This part carries a robot's roll gear on the end of its forearm, so that the whole wrist can be built on a bench and bolted on as one. Distances run forward from the forearm's end face.

- **Forearm:** face 146 mm across, with a 96 mm pilot bore 7 mm deep and twelve M6 threads on a 132 mm circle.
- **Roll gear:** seats at 63. Its 115 mm flange has twelve 4.5 mm holes on a 102 mm circle. Its 90 mm body reaches 27.5 mm back from the seat, and its 42 mm input 33.5 mm.
- **Guard tube:** 38 mm outside, arrives from behind on the axis, ends at 5 and is glued.
- **Gauge arm:** 12 mm wide, lies 59 mm from the axis on the last 37 mm, midway between two of the forearm's M6 threads, and needs two M4 threads, at 32 and 46.

Loads are 137 N m of roll torque and about 100 N m of bending. Make 60 a year.

Everything here is concentric, so the housing is turned from 6061 and then drilled. A 5 mm spigot enters the forearm's pilot. Behind the gear a 16 mm collar, 146 mm across, takes twelve M6 screws.

The body ahead of it is 120 mm across. That leaves 1 mm between it and the M6 heads, and a 15 mm wall round the gear's 90 mm bore. Twelve M4 threads in the front face hold the gear: at 3 kN each and 0.15 friction, 12 × 3 × 0.15 × 0.051 = 0.275 kN m, twice the roll torque.

Behind the gear's body the bore narrows to 80 mm, which still clears its input. At the rear it closes to 38.2 mm over 10 mm of length, as a glue seat for the guard tube.

A flat, milled 1 mm deep, gives the gauge arm its seat. The M4 threads under it stop short of the bore.

The part in CadQuery (millimetres):

```python
"""Wrist housing. z runs forward from the wrist's centre, so the forearm's end face is at z = -268."""

import math
import cadquery as cq

FOREARM_L = 670
LEAD_IN = 0.5
SLIP = 0.04
DRILL_POINT = 140
PITCH = {4: 0.7}
CLEAR = {6: 6.6}
ROLL_BODY = 90
ROLL_PCD = 102
ROLL_DEPTH = 27.5
ROLL_SCREWS = 12
A4_ZERO_X = -176
ZERO_ARM = (72, 12, 8)
ZERO_ARM_R = 59
ZERO_ARM_SCREWS = (46, 60)
COLLAR_X = 402
COLLAR_R = 73
COLLAR_PCD = 132
COLLAR_SCREWS = 12
COLLAR_PILOT = 96
GUARD_SEAT = 38.2
GUARD_X = (-72, COLLAR_X + 5)
ROLL_SEAT_X, ROLL_HOUSING_R, COLLAR_T = -205, 60, 16

WRIST_COLLAR_X = COLLAR_X - FOREARM_L
PILOT_END = WRIST_COLLAR_X - 5
COLLAR_END = WRIST_COLLAR_X + COLLAR_T
GUARD_END = GUARD_X[1] - FOREARM_L
ROLL_FLOOR = ROLL_SEAT_X - ROLL_DEPTH - 1
ZERO_ARM_END = A4_ZERO_X - ZERO_ARM[0] + ZERO_ARM[1] / 2 - 1


def spun(profile):
    """A solid of revolution about z from (radius, z) corners."""
    return cq.Workplane("XZ").polyline(profile).close().revolve(360, (0, 0), (0, 1))


def tapped(places, d, depth):
    """Tapped holes at the workplane's points, with z out of the metal."""
    r = d / 2
    core = r - PITCH[d] / 2
    end = -depth - 3 * PITCH[d]
    tip = end - core / math.tan(math.radians(DRILL_POINT / 2))
    tool = spun([(0, 0), (r, 0), (r, -depth), (core, -depth), (core, end), (0, tip)]).val()
    return places.eachpoint(lambda loc: tool.moved(loc), True)


# the turned piece, with each outside corner chamfered
pilot_r, guard_r, bore_r, roll_r = (COLLAR_PILOT - SLIP) / 2, GUARD_SEAT / 2, 80 / 2, ROLL_BODY / 2
housing = spun([
    (pilot_r - LEAD_IN, PILOT_END), (pilot_r, PILOT_END + LEAD_IN),
    (pilot_r, WRIST_COLLAR_X),
    (COLLAR_R - LEAD_IN, WRIST_COLLAR_X), (COLLAR_R, WRIST_COLLAR_X + LEAD_IN),
    (COLLAR_R, COLLAR_END - LEAD_IN), (COLLAR_R - LEAD_IN, COLLAR_END),
    (ROLL_HOUSING_R, COLLAR_END),
    (ROLL_HOUSING_R, ROLL_SEAT_X - LEAD_IN), (ROLL_HOUSING_R - LEAD_IN, ROLL_SEAT_X),
    (roll_r + LEAD_IN, ROLL_SEAT_X), (roll_r, ROLL_SEAT_X - LEAD_IN),
    (roll_r, ROLL_FLOOR),
    (bore_r + LEAD_IN, ROLL_FLOOR), (bore_r, ROLL_FLOOR - LEAD_IN),
    (bore_r, GUARD_END),
    (guard_r + LEAD_IN, GUARD_END), (guard_r, GUARD_END - LEAD_IN),
    (guard_r, PILOT_END + LEAD_IN), (guard_r + LEAD_IN, PILOT_END),
])

collar_holes = (
    cq.Workplane("XY", origin=(0, 0, WRIST_COLLAR_X))
    .polarArray(COLLAR_PCD / 2, 15, 360, COLLAR_SCREWS)
    .circle(CLEAR[6] / 2)
    .extrude(COLLAR_T + 1)
)
roll_places = cq.Workplane("XY", origin=(0, 0, ROLL_SEAT_X)).polarArray(ROLL_PCD / 2, 0, 360, ROLL_SCREWS)

# x runs back along the wrist
zero_arm_at = cq.Plane(origin=(0, ZERO_ARM_R, A4_ZERO_X), xDir=(0, 0, -1), normal=(0, 1, 0))
zero_arm_places = cq.Workplane(zero_arm_at).pushPoints([(x, 0) for x in ZERO_ARM_SCREWS])
zero_arm_flat = cq.Workplane("XY", origin=(0, ZERO_ARM_R, ZERO_ARM_END)).box(
    2 * ROLL_HOUSING_R, COLLAR_R - ZERO_ARM_R, ROLL_SEAT_X - ZERO_ARM_END, centered=(True, False, False)
)

result = (
    housing
    .cut(collar_holes)
    .cut(tapped(roll_places, 4, 9))
    .cut(tapped(zero_arm_places, 4, 9.5))
    .cut(zero_arm_flat)
)
```
